This jaw presses on oily turned parts of 61 to 66 mm diameter, 15 mm below the middle of the slide that carries it, with up to 288 N; it may reach 27 mm below that datum, and 1,500 are needed a year. The slide's end is 21.94 x 6.94 mm with two M4 threads 15 mm apart at mid-height, and the jaw's inner face has to sit 1.5 mm inward of that end, 0.2 mm off the housing. Users bolt on their own fingers, 10 mm wide, with M4 screws 11 and 19 mm below the datum and load them with 260 N sideways, and a switch finger may go on either edge with an M3 screw 9.6 mm and a 3 mm dowel 5.5 mm below the datum.

One flat plate does it all: 27 mm wide at the slide, with a 17 mm tongue that grips the part. It is 7.5 mm thick and reaches 23 mm below the slide's middle.

Users will undo the M4 threads often and turned parts rub the tongue, so it is heat-treated 42CrMo4 flat bar, milled and nickel plated. Aluminium would save nearly 20 g.

A pocket 1.5 mm deep fits over the slide's end with 0.03 mm of play and takes the twist of a side load. The corners are relieved so that the square end goes home. Counterbores leave 2.5 mm under the screw heads.

The user's finger sits in a seat 10 mm wide and 1 mm deep on the outer face, which stops it turning. Both edges have the M3 thread and dowel hole, so one jaw serves every position. The shoulder lies 12.2 mm below the datum and leaves 1.1 mm under the M3 thread.

CAD program (FreeCAD, mm):

```python
"""Jaw. x points outward from the inner face, z up from the tip."""

import math
import FreeCAD as App
import Part
from FreeCAD import Vector

PITCH = {2: 0.4, 3: 0.5, 4: 0.7, 5: 0.8}
TAP_DRILL = {2: 1.6, 3: 2.5, 4: 3.3, 5: 4.2}
CLEARANCE = {2: 2.4, 3: 3.4, 4: 4.5}
EDGE = 0.3  # chamfer on outer edges and lead-ins
MOUTH = 0.2  # chamfer on small holes
RUN = 0.06  # play in hard anodised guides, of which the coat takes 0.025
FINE = 0.03  # play in ground or bored seats that have no hard coat
DOWEL_D = 3  # DIN 6325 m6, hardened
TIGHT_D = DOWEL_D - 0.01
REAM_STOCK, REAM_RUNOUT = 0.2, 0.6  # a reamed hole's pilot is so much narrower and deeper
JAW_W, JAW_H, JAW_T = 27, 28, 7.5
TONGUE_W, SHOULDER_R, JAW_CORNER_R = 17, 3, 0.4
SHOULDER_Z = 10.8
TOOL_SEAT_W, TOOL_SEAT_H, TOOL_SEAT_DEPTH = 10, 16, 1  # seat for the user's gripping finger
TOOL_RELIEF_D = 4  # in the seat's two corners, so that a square finger goes home
TOOL_THREAD, TOOL_HOLES_Z, TOOL_SINK_D = 4, (4, 12), 5
JAW_THREAD = 4
JAW_SCREW_PITCH = 15
JAW_BORE_D, JAW_BORE_DEPTH = 7.5, 3.5
SLIDE_Z = 23
KEY_DEPTH, KEY_RELIEF_R, KEY_RELIEF_IN = 1.5, 1.6, 1.1  # pocket that locates the jaw on the slide's ground end
FINGER_THREAD = 3
FINGER_SCREW_Z = 13.4
FINGER_THREAD_DEPTH = 6.8
PEG_Z = 17.5
PEG_DEPTH = 3
SLOT_W = 22
SLOT_H = 7
SLIDE_W, SLIDE_H = SLOT_W - RUN, SLOT_H - RUN  # the slide's end: the housing's slot less the play


def pilot_depth(thread, depth):
    """How deep the tap drill goes for a blind thread."""
    return depth + 2 * PITCH[thread]


def reamer_pilot(d):
    """The drill that goes before a reamer."""
    return round(d - REAM_STOCK, 1)


def hole(*steps, mouth):
    """Cutter for a hole that runs down from z = 0: (diameter, depth) steps, a chamfered mouth and a drill's point."""
    outline, top = [(0, 0), (steps[0][0] / 2 + mouth, 0)], mouth
    for d, depth in steps:
        outline += [(d / 2, -top), (d / 2, -depth)]
        top = depth
    outline.append((0, -top - steps[-1][0] / 2 / math.tan(math.radians(70))))
    wire = Part.makePolygon([Vector(r, 0, z) for r, z in outline + outline[:1]])
    return Part.Face(wire).revolve(Vector(0, 0, 0), Vector(0, 0, 1), 360)


def tapped(thread, depth):
    """Cutter for a blind thread."""
    return hole((thread, depth), (TAP_DRILL[thread], pilot_depth(thread, depth)), mouth=MOUTH)


def reamed(d, depth):
    """Cutter for a blind dowel hole."""
    return hole((d, depth), (reamer_pilot(d), depth + REAM_RUNOUT), mouth=MOUTH)


def sink(part, cutter, places, out):
    """Takes a cutter out of the piece at each place on a face that looks along out."""
    turn = App.Rotation(Vector(0, 0, 1), Vector(*out))
    for place in places:
        part = part.cut(cutter.transformed(App.Placement(Vector(*place), turn).toMatrix()))
    return part


def end_edges(part, x):
    """The edges that lie in the plane at x."""
    return [e for e in part.Edges if abs(e.CenterOfMass.x - x) < 1e-5]


def nearest(part, *points):
    """The jaw's edges through its thickness at these points."""
    return [
        min(part.Edges, key=lambda e: e.CenterOfMass.distanceToPoint(Vector(JAW_T / 2, y, z)))
        for y, z in points
    ]


def face_of(curves):
    """Face within a closed outline."""
    edges = [curve.toShape() for curve in curves]
    return Part.Face(Part.Wire(Part.sortEdges(edges)[0]))


def jaw_blank():
    """Across the jaw and up it."""
    half = [(TONGUE_W / 2, 0), (TONGUE_W / 2, SHOULDER_Z), (JAW_W / 2, SHOULDER_Z), (JAW_W / 2, JAW_H)]
    outline = half + [(-y, z) for y, z in reversed(half)]
    wire = Part.makePolygon([Vector(0, y, z) for y, z in outline + outline[:1]])
    blank = Part.Face(wire).extrude(Vector(JAW_T, 0, 0))
    for (y, z), radius in zip(half, (JAW_CORNER_R, SHOULDER_R, JAW_CORNER_R, JAW_CORNER_R)):
        blank = blank.makeFillet(radius, nearest(blank, (y, z), (-y, z)))
    return blank


def tool_seat_outline():
    """Runs out through the tongue's end."""
    side, radius = TOOL_SEAT_W / 2, TOOL_RELIEF_D / 2
    relief_z = TOOL_SEAT_H - radius
    # The small fillet touches the seat's side and the relief
    reach = radius + JAW_CORNER_R
    fillet_y = side + JAW_CORNER_R
    fillet_z = relief_z - math.sqrt(reach**2 - JAW_CORNER_R**2)
    end = math.acos(-JAW_CORNER_R / reach)
    middle = (math.pi + end) / 2

    def on_fillet(way, angle):
        y = fillet_y + JAW_CORNER_R * math.cos(angle)
        return Vector(JAW_T, way * y, fillet_z + JAW_CORNER_R * math.sin(angle))

    curves = [
        Part.LineSegment(Vector(JAW_T, -side, z), Vector(JAW_T, side, z))
        for z in (-TOOL_SEAT_H, TOOL_SEAT_H)
    ]
    for way in (1, -1):
        start = Vector(JAW_T, way * side, fillet_z)
        curves += [
            Part.LineSegment(Vector(JAW_T, way * side, -TOOL_SEAT_H), start),
            Part.Arc(start, on_fillet(way, middle), on_fillet(way, end)),
            Part.Arc(
                on_fillet(way, end),
                Vector(JAW_T, way * (side + radius), relief_z),
                Vector(JAW_T, way * side, TOOL_SEAT_H),
            ),
        ]
    return face_of(curves)


def key_pocket_outline():
    """Takes the slide's end; its corners are relieved."""
    y, z = (SLIDE_W + FINE) / 2, (SLIDE_H + FINE) / 2
    relief_y, relief_z = y - KEY_RELIEF_IN, z - KEY_RELIEF_IN
    reach = math.sqrt(KEY_RELIEF_R**2 - KEY_RELIEF_IN**2)
    end_y, end_z = relief_y - reach, relief_z - reach
    bulge = KEY_RELIEF_R / math.sqrt(2)
    curves = []
    for a in (1, -1):
        curves += [
            Part.LineSegment(Vector(0, a * y, SLIDE_Z - end_z), Vector(0, a * y, SLIDE_Z + end_z)),
            Part.LineSegment(Vector(0, -end_y, SLIDE_Z + a * z), Vector(0, end_y, SLIDE_Z + a * z)),
        ]
        for b in (1, -1):
            curves.append(Part.Arc(
                Vector(0, a * y, SLIDE_Z + b * end_z),
                Vector(0, a * (relief_y + bulge), SLIDE_Z + b * (relief_z + bulge)),
                Vector(0, a * end_y, SLIDE_Z + b * z),
            ))
    return face_of(curves)


jaw = jaw_blank()
# Seat and threads for the user's gripping finger
jaw = jaw.cut(tool_seat_outline().extrude(Vector(-TOOL_SEAT_DEPTH, 0, 0)))
jaw = jaw.makeChamfer(EDGE, end_edges(jaw, 0) + end_edges(jaw, JAW_T))
tool_mouth = (TOOL_SINK_D - TOOL_THREAD) / 2
thread = hole((TOOL_THREAD, JAW_T), mouth=tool_mouth)
jaw = sink(jaw, thread, [(JAW_T - TOOL_SEAT_DEPTH, 0, z) for z in TOOL_HOLES_Z], (1, 0, 0))
for z in TOOL_HOLES_Z:
    jaw = jaw.cut(Part.makeCone(TOOL_SINK_D / 2, TOOL_THREAD / 2, tool_mouth, Vector(0, 0, z), Vector(1, 0, 0)))
# Pocket for the slide's end
jaw = jaw.cut(key_pocket_outline().extrude(Vector(KEY_DEPTH, 0, 0)))
pocket_mouth = [
    e for e in end_edges(jaw, 0)
    if abs(e.CenterOfMass.y) < SLOT_W / 2 + 1 and abs(e.CenterOfMass.z - SLIDE_Z) < SLOT_H / 2 + 1
]
jaw = jaw.makeChamfer(MOUTH, pocket_mouth)
# Counterbores of the two jaw screws
screws = [(JAW_T, side * JAW_SCREW_PITCH / 2, SLIDE_Z) for side in (1, -1)]
jaw = sink(jaw, hole((JAW_BORE_D, JAW_BORE_DEPTH), (CLEARANCE[JAW_THREAD], JAW_T), mouth=MOUTH), screws, (1, 0, 0))
# Either edge takes a finger
for side in (1, -1):
    jaw = sink(jaw, tapped(FINGER_THREAD, FINGER_THREAD_DEPTH), [(JAW_T / 2, side * JAW_W / 2, FINGER_SCREW_Z)], (0, side, 0))
    jaw = sink(jaw, reamed(TIGHT_D, PEG_DEPTH), [(JAW_T / 2, side * JAW_W / 2, PEG_Z)], (0, side, 0))

result = jaw
Part.show(result)
```
